A small turret under a toy robot holds two drive wheels, and this cover closes it from below and keeps their axle in place. Taking the swivel axis at floor level as datum, with x along the axle and z up, the turret's rim is 48 outside and 45 inside and ends at z 5.5, two screw bosses end at z 8.1 at (0, ±15) for 2.6 × 10 screws with heads 4.9 across and 2.15 high, and the 3 mm axle turns at z 12 in notches that open downward at x ±12.7, in ribs that end at z 10.5. The wheels are 24 across and fill x 6.2 to 11.2 on each side, with hubs 6.4 across that run on to x 11.7, the turret turns in a 50 mm opening, and nothing but the wheels may come below z 3; the cover bears the wheel set when the toy is lifted or dropped from 0.85 m, and 100,000 are needed a year.

The toy's weight pushes the axle up into its notches, so the cover only has to stop it from falling out. That is a light duty, and moulded ABS does it.

The plate is 1.4 thick, with its underside at z 4. Two ribs rise at x ±12.7 to z 10.35, which leaves 0.15 under the axle: it is trapped but not clamped.

A ring 44.8 across fits inside the turret's rim and centres the cover. Two posts rise to z 8.1 and seat on the screw bosses, so the screws pull on solid contact and the rim keeps a gap of 0.1. The screw heads sit in wells and stay about 0.4 above the underside.

Each wheel passes through a slot 6 × 22. At the plate's upper face a wheel is 20 long, so about 1 is free at each end.

The model, in CadQuery:

```python
"""Turret cover."""

import math
import cadquery as cq


def tan(angle):
    return math.tan(math.radians(angle))


DRAFT = 0.6
THIN = 1.5  # wall of the small mouldings
CLEAR = 2.9
AXLE_D = 3
WHEEL_D = 24
AXLE_Z = WHEEL_D / 2
TURRET_D = 48
TURRET_Z = 4
TURRET_RIB_X = 12.7
TURRET_SCREW_Y = 15
TURRET_WELL_Z = 8.1
DRIVE_WHEEL_X = 6.2
DRIVE_RIM = (4, 5)

top = TURRET_Z + THIN - 0.1
rim_r = TURRET_D / 2
pilot_r = rim_r - THIN - 0.1
pilot_bore_r = rim_r - THIN - 1.2
pilot_h = 1.5
screws = [(0, TURRET_SCREW_Y), (0, -TURRET_SCREW_Y)]

# disc and pilot
cover = (
    cq.Workplane("XZ")
    .polyline([
        (0, TURRET_Z),
        (rim_r - (top - TURRET_Z) * tan(3), TURRET_Z),
        (rim_r, top),
        (pilot_r, top),
        (pilot_r - pilot_h * tan(3), top + pilot_h),
        (pilot_bore_r + pilot_h * tan(3), top + pilot_h),
        (pilot_bore_r, top),
        (0, top),
    ])
    .close()
    .revolve(360, (0, 0, 0), (0, 1, 0))
)

# keeps the axle in its notch
ribs = (
    cq.Workplane("XY", origin=(0, 0, top))
    .pushPoints([(TURRET_RIB_X, 0), (-TURRET_RIB_X, 0)])
    .rect(1.6, 8)
    .extrude(AXLE_Z - AXLE_D / 2 - 0.15 - top, taper=DRAFT)
)

# slots for the drive wheels, narrowing downwards
slot_x = DRIVE_WHEEL_X + DRIVE_RIM[1] / 2
wheel_slots = (
    cq.Workplane("YX", origin=(0, 0, top))
    .pushPoints([(0, slot_x), (0, -slot_x)])
    .rect(WHEEL_D - 2, DRIVE_RIM[1] + 1)
    .extrude(top - TURRET_Z, taper=DRAFT)
)

# screw wells
wells = (
    cq.Workplane("XY", origin=(0, 0, top))
    .pushPoints(screws)
    .circle(8.4 / 2)
    .extrude(TURRET_WELL_Z - top, taper=2)
)
head_bores = (
    cq.Workplane("XY", origin=(0, 0, TURRET_Z))
    .pushPoints(screws)
    .circle(5.6 / 2)
    .extrude(TURRET_WELL_Z - TURRET_Z - THIN, taper=2)
)
screw_holes = (
    cq.Workplane("XY", origin=(0, 0, TURRET_Z))
    .pushPoints(screws)
    .circle(CLEAR / 2)
    .extrude(6)
)

result = (
    cover.union(ribs)
    .cut(wheel_slots)
    .union(wells)
    .cut(head_bores)
    .cut(screw_holes)
)
```
